Two of these pieces, one on each side of an arm bone, form the fork of a robot's shoulder and also hold the upper end of the elbow's actuator. From the shoulder pin's centre, the piece takes a pressed 15 mm sleeve at the pin and a 13 mm sleeve 54 mm forward and 33 down; the bone offers 5 mm dowels, standing out 5.5 mm, at 28 forward, 31 down and 5 forward, 33 down, and M5 threads at 14 forward, 24 down and 16 forward, 40 down. Each sleeve may load the piece with 2,000 N along the arm, in opposite directions at once. The bone's seat ends in a step 50 mm down, and twelve are needed a year.

All interfaces lie in one plane, so a flat plate will do, cut by laser and then drilled and reamed. It is 6 mm of 7075-T6.

The two sleeve loads form a couple of 2,000 N × 54 mm = 108 N m. The dowels are 23 mm apart, so each takes 4.7 kN. With the 0.5 mm lead-in of the hole and the dowel's own chamfer off, a dowel bears on 5 × 4.5 mm of plate, at 208 MPa. That is well within 7075, and it leaves the M5 screws only to clamp.

The outline is a belt round the holes: 12 mm radius at the shoulder, 11 at the actuator's pin and 7 at the lower fixings. That leaves 4.5 mm of metal round both sleeves, where 2,000 N / (2 × 4.5 × 6) gives 37 MPa. Its lowest point is 47 mm down, 3 mm clear of the bone's step.

The model, in build123d:

```python
"""Shoulder cheek."""

import math
from types import SimpleNamespace
from build123d import *

Z = Vector(0, 0, 1)
LOW = (Align.CENTER, Align.CENTER, Align.MIN)
PITCH = {2: 0.4, 2.5: 0.45, 3: 0.5, 4: 0.7, 5: 0.8, 6: 1, 8: 1.25, 10: 1.5, 12: 1.75}  # ISO metric coarse
CLEAR = {2: 2.4, 2.5: 2.9, 3: 3.4, 4: 4.5, 5: 5.5, 6: 6.6, 8: 9}  # ISO 273 medium
LEAD_IN = 0.5
ARM_CHEEK = 6
ELBOW_ANCHOR = (-54, -33)
TOP_SCREWS, TOP_DOWELS = [(-14, -24), (-16, -40)], [(-28, -31), (-5, -33)]  # two dowels in each plate carry the actuators' moment
SLEEVE_WALL = 1.5
SEAT = {d: d + 2 * SLEEVE_WALL for d in (6, 10, 12, 17)}  # the reamed hole for a pin's sleeve


def belt(corners):
    """A face whose rim runs anticlockwise round circles (u, v, r), like a belt: r is negative in a hollow and 0 at a sharp corner."""
    spans = []
    for (u0, v0, r0), (u1, v1, r1) in zip(corners, corners[1:] + corners[:1]):
        heading = math.atan2(v1 - v0, u1 - u0) - math.asin((r1 - r0) / math.hypot(u1 - u0, v1 - v0))
        out = Vector(math.sin(heading), -math.cos(heading))
        spans.append((Vector(u0, v0) + out * r0, Vector(u1, v1) + out * r1))
    edges = []
    for (a, b), (c, _), corner in zip(spans, spans[1:] + spans[:1], corners[1:] + corners[:1]):
        edges.append(Edge.make_line(a, b))
        if corner[2]:
            edges.append(Edge.make_tangent_arc(b, b - a, c))
    return Face(Wire(edges))


def drilled(at, along, d, depth):
    return dict(at=tuple(at), along=tuple(along), d=d, depth=depth)


def reamed(at, along, d, depth):
    return dict(drilled(at, along, round(d - 0.2, 1), depth), ream=d, countersink=d + 2 * LEAD_IN)


def tapped(at, along, size, depth):
    return dict(drilled(at, along, round(size - PITCH[size], 2), depth + 3 * PITCH[size]), tap=size, tap_depth=depth)


def right_through(kind, at, along, size, length):
    return dict(kind(at, along, size, length), depth=length, through=True)


def cut_holes(holes):
    """Cuts the holes in the part that is being built."""
    for hole in holes:
        with Locations(Plane(hole["at"], z_dir=hole["along"])):
            d = hole.get("ream", hole["d"])
            Cylinder(d / 2, hole["depth"], align=LOW, mode=Mode.SUBTRACT)
            if "tap" in hole:
                Cylinder(hole["tap"] / 2, hole["tap_depth"], align=LOW, mode=Mode.SUBTRACT)
            if "countersink" in hole:
                with Locations(*[Pos(), Pos(0, 0, hole["depth"]) * Rot(180, 0, 0)][:1 + hole.get("through", 0)]):
                    Cone(hole["countersink"] / 2, d / 2, (hole["countersink"] - d) / 2, align=LOW, mode=Mode.SUBTRACT)


def through(spots, thickness, kind, size):
    """Holes through a plate from its top face."""
    return [right_through(kind, (*spot, thickness), -Z, size, thickness) for spot in spots]


def frame(outline, thickness, holes):
    return SimpleNamespace(outline=outline, thickness=thickness, holes=holes)


def plate(outline, thickness, pins=(), screws=(), threads=()):
    """A flat piece; pins, screws and threads are lists of (spots, size)."""
    holes = [hole for spots, d in pins for hole in through(spots, thickness, reamed, d)]
    holes += [hole for spots, size in screws for hole in through(spots, thickness, drilled, CLEAR[size])]
    return frame(outline, thickness, holes + [hole for spots, size in threads for hole in through(spots, thickness, tapped, size)])


O = (0, 0)
SHOULDER_CHEEK = plate([(*O, 12), (*ELBOW_ANCHOR, 11), (*TOP_SCREWS[1], 7), (*TOP_DOWELS[1], 7)], ARM_CHEEK,
                       pins=[([O], SEAT[12]), ([ELBOW_ANCHOR], SEAT[10]), (TOP_DOWELS, 5)], screws=[(TOP_SCREWS, 5)])
sizes = SHOULDER_CHEEK

with BuildPart() as piece:
    extrude(belt(sizes.outline), amount=sizes.thickness, dir=Z)
    cut_holes(sizes.holes)

result = piece.part
```
